The module's type, serial number and laser class must be readable on its top face. That face is stainless sheet, flat over 12.2 by 37 mm. Within it lies a shallow panel, 27.1 by 10.1 mm at its rim and 0.15 mm deep, which may be covered in whole or in part.

The module slides into a close cage, so the marking may stand at most 0.15 mm above the panel's rim. Its edges must survive repeated sliding, and the face runs at up to 70 °C. Serial numbers differ on each of the 500,000 modules a year and are known only after final test.

Serial numbers come after final test, so the marking is a separate printed label, stuck on last. White self-adhesive polyester stands 70 °C and rubbing better than paper.

It is 0.1 mm thick. In the panel, 0.15 mm deep, it lies 0.05 mm below the rim, so it needs none of the 0.15 mm allowed above.

The size is 26 by 9 mm, which uses most of the panel for text. A label 11.2 mm wide would use most of the flat width, but lap 0.55 mm onto the rim along each side and stand 0.1 mm proud there, where the cage can rub its edges. This one is stuck on centred in the panel, where it ends 0.55 mm inside the rim all round, and the cage slides over the rim without touching it. Corners of 1.0 mm radius make it less likely to lift, and suit the steel-rule die that cuts the label.

The part in FreeCAD (millimetres):

```python
"""Label. It lies flat in the sunk panel, inside the rim"""

import FreeCAD as App
import Part
from FreeCAD import Vector

LABEL_L = 26.0
LABEL_W = 9.0
LABEL_R = 1.0
LABEL_T = 0.1

label = Part.makeBox(
    LABEL_L, LABEL_W, LABEL_T, Vector(-LABEL_L / 2, -LABEL_W / 2, 0)
)
upright = [
    e
    for e in label.Edges
    if abs(e.Vertexes[0].Z - e.Vertexes[1].Z) > LABEL_T / 2
]
result = label.makeFillet(LABEL_R, upright)

Part.show(result)
```
